This is the body-side half of a toy robot's left arm, which swings 20° each way on the shoulder. Take the shoulder's axis and the arm's upright seam as datums. The body begins 6.3 mm inward of the seam, with a bearing of 11.85 mm at its mouth, which narrows by 1° a side to 11.53 mm at 15.2 mm inward. At 15.5 mm inward stands the driving lever, with six radial ridges between radii of 4.3 and 5.6 mm, 0.55 mm high and 1.5 mm wide at the foot, with 45° flanks. Its spring cup is 8.95 mm across, reaches out to 8 mm from the seam and has a 4.7 mm hole in its floor. A 6 mm spring of 0.6 mm wire in the cup presses on a washer 15 mm inward. The washer's 2.3 mm screw runs out along the axis into the other half. The lever must click round at 80 N mm if the arm is held. A second screw and a peg join the halves, which also close round a hand: its flange is 23.2 × 1.5 mm on a wrist of 21.4 mm, has two flats 22 mm apart, parallel to the seam, and starts 43.5 mm along a forearm that runs 10.5 mm below the axis and rises 6° forward. 200,000 a year.

All the shoulder's working surfaces fall on this half, so the other one can stay a plain cover. It is ABS with walls of 1.5 mm, parted at the seam.

A hollow journal of 11.6 mm reaches 9.5 mm inward through the body's bearing and ends at the lever. It narrows by 1° a side as the bearing does, to 11.27 mm at its end, and so has 0.25 mm of play across all the way. Twelve grooves in its end take the six ridges, so a forced arm clicks on by 30° and drives again. At 80 N mm each ridge carries under 3 N. The journal's bore is 9 mm and clears the lever's cup.

In its middle stands a post of 4.5 mm, which centres the spring and stops the washer at the right depth. The long screw passes through it.

The second screw's head sits in a well 25 mm along the forearm, on the side toward the body, where it hardly shows. A peg behind the shoulder lines the halves up. In the cuff, half a groove holds the hand's flange. It has flats like the flange, so the hand can't turn.

The model, in build123d:

```python
"""Left inner arm. Its journal runs in the robot's body, with grooves in its end for the lever's ridges; the post inside carries the spring."""

import math
from functools import cache
from itertools import pairwise
from build123d import *

WALL = 1.5
DRAFT, FINE_DRAFT = 1, 0.6
PLAY = 0.1  # a side, between moulded pieces
SCREW_HOLE = 2.5
HEAD_HOLE = 4.8
BOSS, WELL = 4.4, 7.2  # outside of a pilot boss and of a screw's well
ARM_X, DRUM_R, DRUM_IN, DRUM_OUT, CAP_R, CAP_H = 44, 10.8, 6, 4.5, 5.6, 1.3
FOREARM_DROP, FOREARM_PITCH, ELBOW_AT, ELBOW_R = 10.5, 6, 14, 6.2
FOREARM = [(6.1, 15.5), (8.2, 22), (11.4, 29.5), (13.2, 37), (13.4, 42), (12.5, 46.5)]  # radius, length
CUFF_GROOVES = (28.5, 32, 35.5)
ARM_SCREW_AT, ARM_PEG = 25, (7.9, 2)
HAND_R = 10.7
HAND_FLANGE_R = 11.6
HAND_FLAT = 11
HAND_SUNK = 3
DETENT_H = 0.55
DETENT_FOOT = 1.5
LEVER_X = 26.5
LEVER_T = 2
LEVER_CUP = 8.9
ARM_JOURNAL, ARM_CLICKS, LEVER_RIDGES = 11.6, 12, (4.3, 5.6)
ARM_SPRING_X = 29


def polar(length, angle):
    return Vector(length * math.cos(math.radians(angle)), length * math.sin(math.radians(angle)))


def slope(angle):
    return math.tan(math.radians(angle))


def along_x(x, y=0, z=0, way=1):
    return Plane((x, y, z), x_dir=(0, way, 0), z_dir=(way, 0, 0))


def along_y(y, x=0, z=0, way=1):
    return Plane((x, y, z), x_dir=(-way, 0, 0), z_dir=(0, way, 0))


def along_z(z, x=0, y=0, way=1):
    return Plane((x, y, z), x_dir=(1, 0, 0), z_dir=(0, 0, way))


def outline(corners):
    """A face through corners (x, y), or (x, y, radius) where a corner is rounded."""
    spots, runs = [Vector(c[:2]) for c in corners], []
    for k, corner in enumerate(corners):
        here = spots[k]
        back, on = (spots[k - 1] - here).normalized(), (spots[(k + 1) % len(spots)] - here).normalized()
        if len(corner) == 2 or not corner[2]:
            runs.append([here])
            continue
        half = math.acos(back.dot(on)) / 2
        leg = min(corner[2] / math.tan(half), 0.49 * (spots[k - 1] - here).length * (1 + (len(corners[k - 1]) == 2)),
                  0.49 * (spots[(k + 1) % len(spots)] - here).length * (1 + (len(corners[(k + 1) % len(spots)]) == 2)))
        runs.append([here + back * leg, here + (back + on).normalized() * leg * (1 - math.sin(half)) / math.cos(half), here + on * leg])
    edges = [Edge.make_three_point_arc(*run) for run in runs if len(run) == 3]
    edges += [Edge.make_line(a[-1], b[0]) for a, b in pairwise(runs + runs[:1])]
    face = Face(Wire(edges))
    return face if face.normal_at().Z > 0 else -face


def turned(profile, at=Plane.XY):
    """The solid of revolution about the normal of at, from corners (radius, height)."""
    face = profile if isinstance(profile, Face) else outline(profile)
    return at * Solid.revolve(Plane.XZ * face, 360, Axis.Z)


def prism(at, face, length, draft=0):
    """The face drawn out from at; a positive draft makes it narrower on the way."""
    if draft:
        return at * Solid.extrude_taper(face, (0, 0, length), draft)
    return at * Solid.extrude(face, (0, 0, length))


def peg(at, d, length, draft=FINE_DRAFT):
    if not draft:
        return Solid.make_cylinder(d / 2, length, at)
    return Solid.make_cone(d / 2, d / 2 - length * slope(draft), length, at)


def well(at, floor, depth):
    """The room of a sunk screw that enters the other piece at the origin of at: its hole through floor, and its head's bore."""
    mouth = HEAD_HOLE / 2 + depth * slope(FINE_DRAFT)
    return turned([(0, -1), (SCREW_HOLE / 2, -1), (SCREW_HOLE / 2, floor), (HEAD_HOLE / 2, floor), (mouth, depth), (0, depth)], at)


def detent(inner, outer, grow=0):
    """One ridge of a clutch, along x, with flanks of 45 degrees."""
    foot, h = DETENT_FOOT / 2 + grow, DETENT_H + grow
    return prism(along_x(inner - grow), outline([(-foot, -0.2), (foot, -0.2), (foot, 0), (foot - h, h), (h - foot, h), (-foot, 0)]), outer - inner + 2 * grow)


FOREARM_AT = Rot(-FOREARM_PITCH, 0, 0) * along_y(0, z=-FOREARM_DROP, way=-1).location
CUFF_AT = FOREARM_AT * Pos(0, 0, FOREARM[-1][1])


def arm_bodies(wall=0):
    """Shoulder drum, upper arm and forearm; with wall, the rooms in them."""
    r, half = DRUM_R - wall, DRUM_OUT - wall
    drum = [(0, wall - DRUM_IN), (r - 0.2, wall - DRUM_IN, 0.9 - wall / 3), (r, 0), (r - 0.2, half, 3.4 - wall)]
    drum += [(0, half)] if wall else [(CAP_R + 0.4, half), (CAP_R, half - 0.3), (CAP_R - 0.5, half + CAP_H * 0.7, 2), (0, half + CAP_H)]
    spots = [(radius - wall * 1.07, length) for radius, length in FOREARM]
    elbow, end, ball = FOREARM_AT * Pos(0, 0, ELBOW_AT), spots[-1], ELBOW_R - wall
    if wall:
        spots[-2:] = [end := (spots[-2][0], FOREARM[-1][1] - HAND_SUNK - 1.6)]
    side = Edge.make_spline(spots)
    back = Edge.make_three_point_arc((0, ELBOW_AT - ball), tuple(polar(ball, -45) + (0, ELBOW_AT)), spots[0])
    forearm = Face(Wire([back, side, *Wire.make_polygon([end, (0, end[1] + 1.5), (0, ELBOW_AT - ball)], close=False).edges()]))
    upper = Plane((0, 0, 0), x_dir=elbow.position.cross(Vector(1, 0, 0)), z_dir=elbow.position)
    return [turned(drum, along_x(0)), FOREARM_AT * Rot(0, 0, 90) * turned(forearm),
            turned([(0, 5), (half - 0.9, 5), (ball - 0.4, 12, 3), (ball - 0.4, elbow.position.length), (0, elbow.position.length)], upper)]


def hand_flange(grow=0):
    with BuildSketch() as flange:
        Circle(HAND_FLANGE_R + grow)
        Rectangle(2 * (HAND_FLAT + grow), 3 * HAND_FLANGE_R, mode=Mode.INTERSECT)
    return flange.sketch


@cache
def arm_shell():
    """The left arm, hollow and not yet split."""
    girth = Edge.make_spline([(r, length) for r, length in FOREARM])
    radii = [girth.find_intersection_points(Axis((0, length, 0), (1, 0, 0)))[0] for length in CUFF_GROOVES]
    with BuildPart() as arm:
        add(arm_bodies())
        add(arm_bodies(WALL), mode=Mode.SUBTRACT)
        add([FOREARM_AT * Rot(0, 0, 90) * turned([(p.X - 0.35, p.Y), (p.X + 0.3, p.Y - 0.9), (p.X + 0.7, p.Y + 0.6)]) for p in radii], mode=Mode.SUBTRACT)
        add(CUFF_AT * Rot(0, 0, 90) * turned([(0, -7), (HAND_R - 0.6, -7), (HAND_R - 0.6, -HAND_SUNK), (HAND_R + PLAY, -HAND_SUNK), (HAND_R + PLAY, 3), (0, 3)]), mode=Mode.SUBTRACT)
        extrude(CUFF_AT * Pos(0, 0, -HAND_SUNK - PLAY) * hand_flange(PLAY), WALL + 2 * PLAY, mode=Mode.SUBTRACT)
    return arm.part


def arm_screw_seat(way):
    return along_x(0, *tuple((FOREARM_AT * Pos(0, 0, ARM_SCREW_AT)).position)[1:], way)


root, reach, post = along_x(-DRUM_IN, way=-1), ARM_X - DRUM_IN - LEVER_X - LEVER_T, ARM_X - DRUM_IN - ARM_SPRING_X
with BuildPart() as journal:
    add(peg(Plane.XY, ARM_JOURNAL, reach, DRAFT))
    add(peg(Plane.XY, LEVER_CUP + 0.1, reach, -FINE_DRAFT), mode=Mode.SUBTRACT)
    with Locations(along_z(reach, way=-1)), PolarLocations(0, ARM_CLICKS):
        add(detent(LEVER_RIDGES[0], ARM_JOURNAL / 2, 0.05), mode=Mode.SUBTRACT)
with BuildPart() as half:
    add(arm_shell())
    split(bisect_by=Plane.YZ, keep=Keep.BOTTOM)
    add([peg(arm_screw_seat(-1), WELL, 12, -FINE_DRAFT) & arm_bodies(WALL / 2)[1], peg(along_x(0, *ARM_PEG, -1), 3.4, DRUM_IN - 1, -FINE_DRAFT), peg(along_x(0, *ARM_PEG), 1.75, 2),
         root * journal.part, peg(root, BOSS + 0.1, post)])
    add([well(arm_screw_seat(-1), WALL, 14), peg(along_x(-DRUM_IN - post), SCREW_HOLE + 0.2, post + 2)], mode=Mode.SUBTRACT)

result = half.part
```
